The palm pushes on this grip, which covers the steel tail of the upper handle of hand snips.

Datum: handle pivot; x toward the hand's rear, y outward to the palm; tool closed.
- Steel tail: a round-backed channel, open inward. At x = 72 it is 10.8 mm wide, y from 7 to 18.5; at x = 130, 9.6 mm wide, y from 9.2 to 15.6. It ends at x = 154.5. The grip goes on from behind and must stay on without fasteners.
- A soft pad, 1.3 mm thick but thicker forward of x = 84, is moulded flush over the palm side from x = 70 to the end.
- The lower grip reaches y = -2.6 at its front and y = 1.1 between x = 143 and 156. Keep 4 mm away from it.
- A parked latch rests against the front, near (60, 9).
- The palm pushes with 300 N round x = 120, and must not slide forward of x = 85.
- Gloves, damp, 50,000 a year.

Polypropylene stands the damp, and a closed sleeve can be injection moulded round a long core. The channel's taper gives that core its draft.

The socket is 0.1 mm a side tighter than the steel, so the grip holds by its press fit. It ends blind at x = 155, half a millimetre past the tail. The palm's push goes straight onto the channel's back.

The sleeve is 16 to 17 mm wide over most of its length, with a flat inner face. That face and the front collar start at y = 2.6 or more, which leaves about 5 mm to the lower grip when closed.

A thumb guard stands between x = 80 and about 85, up to y = 34.5, to stop the hand sliding forward; the pad fills in behind it. The padded rear face stands at x = 90 at its foot and 85.5 near its top, so the hand stops behind the x = 85 allowed. A guard close behind the collar, from x = 66, would stop it 9 to 13 mm too far forward. The pad has to follow the guard: its designer is asked to move its front edge, and the thick part behind the guard, 14 mm back, so that it starts at x = 84 instead of 70. The bed is drawn to suit, and the polypropylene stays bare forward of the guard, where the palm doesn't reach. The 3 mm collar leans forward and gives the latch its rest.

On the palm side a bed 1.3 mm deep receives the soft pad. A fine groove runs along each side.

The part in CadQuery (millimetres):

```python
"""Upper grip."""

import math
import cadquery as cq

WIDTH = 13
TAIL_END = 154.5
SPRING_SEAT = (110, 17.8, 10, 4.9)
CHANNEL = [(-10, 25, WIDTH, 4), (56, 19, WIDTH, 4), (72, 18.5, 10.8, 5.3), SPRING_SEAT, (130, 15.6, 9.6, 4.7), (TAIL_END + 3, 14.4, 9, 4.3)]
INNER_EDGE = [(TAIL_END, 9.8, 1), (130, 9.2, 40), (110, 8.5, 40), (72, 7, 40), (56, 4.1, 40), (-7, -7.7, 6)]  # the steel channel's open side, from its tail forward
D_SHAPE = [(0.007, 0.47), (0.025, 0.84), (0.1, 0.975), (0.3, 1), (0.58, 0.94), (0.82, 0.69), (0.95, 0.38)]
FLUTE = [(0.05, 0.945), (0.085, 0.975), (0.11, 0.975), (0.135, 0.95), (0.16, 0.985), (0.205, 0.997)]  # a fine groove along each side of the upper grip
FLUTED_SHAPE = [*D_SHAPE[:2], *FLUTE, *D_SHAPE[3:]]
FIN_SHAPE = [(0.01, 0.4), (0.04, 0.75), (0.16, 0.95), (0.5, 1), (0.84, 0.95), (0.96, 0.75), (0.99, 0.4)]
SLEEVE = [(50, 3, 20, 8), (70, 4.5, 21, 8), (90, 6.5, 22.5, 8.5), (110, 7, 21.5, 8.5)]
UPPER_SLEEVE = [*SLEEVE, (130, 5.5, 18.5, 8), (145, 6, 18, 7.5), (155, 8, 19, 6.5), (159.5, 10, 18, 4.5), (160.5, 13, 15.5, 1)]
GUARD = [(9, 80, 98, 7, 0), (15, 80, 98, 8, 2), (21, 80, 91, 8.5, 3), (25, 80.5, 87, 9, 2), (31, 81, 85.5, 8.5, 1), (34, 81.5, 85.5, 6.5, 1), (34.5, 83, 84, 1, 0)]  # keeps the hand behind x = 85
OUTWARD = cq.Plane(origin=(0, 0, 0), xDir=(1, 0, 0), normal=(0, 1, 0))
MOUTH = cq.Plane(cq.Location((62.8, 2.6, 0), (0, 0, 1), 18) * cq.Location(cq.Plane.named("YZ")))
RIM, RIM_HEIGHT, RIM_HALF = 3, 20, 9
DIMPLE, DIMPLE_AT = 4, (161.2, 17)  # in the end of the pad
PAD_EDGE = [(83.5, 37, 0), (85.5, 21.5, 14), (93, 14, 9), (106, 15, 80), (138, 12, 150), (156.5, 13.5, 4), (160, 5, 0), (165, 37, 0)]
PAD, SQUEEZE = 1.3, 0.1  # the soft skin, and the grips' interference a side
UPPER_SOCKET = 155


def outline(corners, plane="XY", origin=(0, 0, 0), grow=0):
    """A closed wire through (x, y, radius) corners; grow widens a counterclockwise one."""
    runs = []
    for before, corner, after in zip([corners[-1], *corners], corners, [*corners[1:], corners[0]]):
        point = cq.Vector(*corner[:2])
        back = (cq.Vector(*before[:2]) - point).normalized()
        ahead = (cq.Vector(*after[:2]) - point).normalized()
        inward = (back + ahead).normalized()
        half = back.getAngle(ahead) / 2
        centre = point + inward * (corner[2] / math.sin(half))
        radius = corner[2] + math.copysign(grow, ahead.cross(back).z)
        point = centre - inward * (radius / math.sin(half))
        if corner[2]:
            reach = radius / math.tan(half)
            runs.append([point + back * reach, centre - inward * radius, point + ahead * reach])
        else:
            runs.append([point])

    wire = cq.Workplane(plane, origin=origin).moveTo(runs[-1][-1].x, runs[-1][-1].y)
    for start, *arc in runs:
        wire = wire.lineTo(start.x, start.y)
        if arc:
            wire = wire.threePointArc(*arc)
    return wire.close()


def drafted(corners, height, angle):
    grow = -height * math.tan(math.radians(angle))
    wires = [outline(corners).val(), outline(corners, origin=(0, 0, height), grow=grow).val()]
    return cq.Workplane(obj=cq.Solid.makeLoft(wires, True))


def channel(inset):
    """The round-backed form of the handle, so far inside its outer face."""
    wires = []
    for x, back, width, radius in CHANNEL:
        top, side, r = back - inset, width / 2 - inset, radius - inset
        corners = [(top - 50, -side, r), (top, -side, r), (top, side, r), (top - 50, side, r)]
        wires.append(outline(corners, "YZ", (x, 0, 0)).val())
    return cq.Workplane(obj=cq.Solid.makeLoft(wires, True))


def ring(plane, shape, along, start, end, half, droop=0):
    whole = [(0, 0), *shape, (1, 0), *((u, -v) for u, v in reversed(shape)), (0, 0)]
    points = [cq.Vector(start + u * (end - start), v * half, along - droop * v * v) for u, v in whole]
    tangent = cq.Vector(0, points[1].y, 0)
    edge = cq.Edge.makeSpline(points, tangents=[tangent, tangent], parameters=range(len(points)), scale=False)
    return cq.Wire.assembleEdges([edge]).moved(cq.Location(plane))


def evened(rows, count):
    """Evenly spaced rows, with the corners between the given ones rounded off."""
    for _ in range(6):
        rows = [rows[0], *([p + t * (q - p) for p, q in zip(a, b)] for a, b in zip(rows, rows[1:]) for t in (0.25, 0.75)), rows[-1]]
    run = [0]
    for a, b in zip(rows, rows[1:]):
        run.append(run[-1] + math.dist(a, b))
    return [next(row for row, r in zip(rows, run) if r >= run[-1] * (k / count)) for k in range(count + 1)]


def lofted(rows, plane, shape, count):
    return cq.Workplane(obj=cq.Solid.makeLoft([ring(plane, shape, *row) for row in evened(rows, count)]))


def sleeve(rows, shape, fin):
    """A solid grip with its rim and its thumb guard."""
    before_mouth = cq.Workplane(MOUTH).workplane(offset=RIM / 2).rect(100, 100).extrude(-50)
    rim = (
        cq.Workplane(MOUTH)
        .add(ring(MOUTH, D_SHAPE, 0, 0, RIM_HEIGHT, RIM_HALF))
        .toPending()
        .extrude(RIM)
        .edges("not %LINE")
        .fillet(0.6)
    )
    return (
        lofted(rows, cq.Plane.named("YZ"), shape, 32)
        .cut(before_mouth)
        .union(lofted(fin, OUTWARD, FIN_SHAPE, 16))
        .union(rim)
    )


def upper_sleeve():
    dimple = cq.Workplane("XY", origin=(*DIMPLE_AT, 0)).sphere(DIMPLE / 2)
    return sleeve(UPPER_SLEEVE, FLUTED_SHAPE, GUARD).cut(dimple)


def socket(end):
    corners = [(end, 30, 0), (end, *INNER_EDGE[0][1:]), *INNER_EDGE[1:], (-7, 30, 0)]
    room = outline(corners).extrude(WIDTH, both=True).translate((0, SQUEEZE, 0))
    return channel(SQUEEZE).intersect(room)


def pad_room():
    """What the elastomer takes of the upper grip: a cushion under the palm and behind the guard."""
    core = [(x - PAD, flat, back - PAD, half * (1 - PAD / SLEEVE[0][3])) for x, flat, back, half in UPPER_SLEEVE]
    return (
        drafted(PAD_EDGE, 12, -1)
        .mirror("XY", union=True)
        .cut(lofted(core, cq.Plane.named("YZ"), D_SHAPE, 32))
    )


def first_shot():
    return upper_sleeve().cut(pad_room())


result = first_shot().cut(socket(UPPER_SOCKET))
```
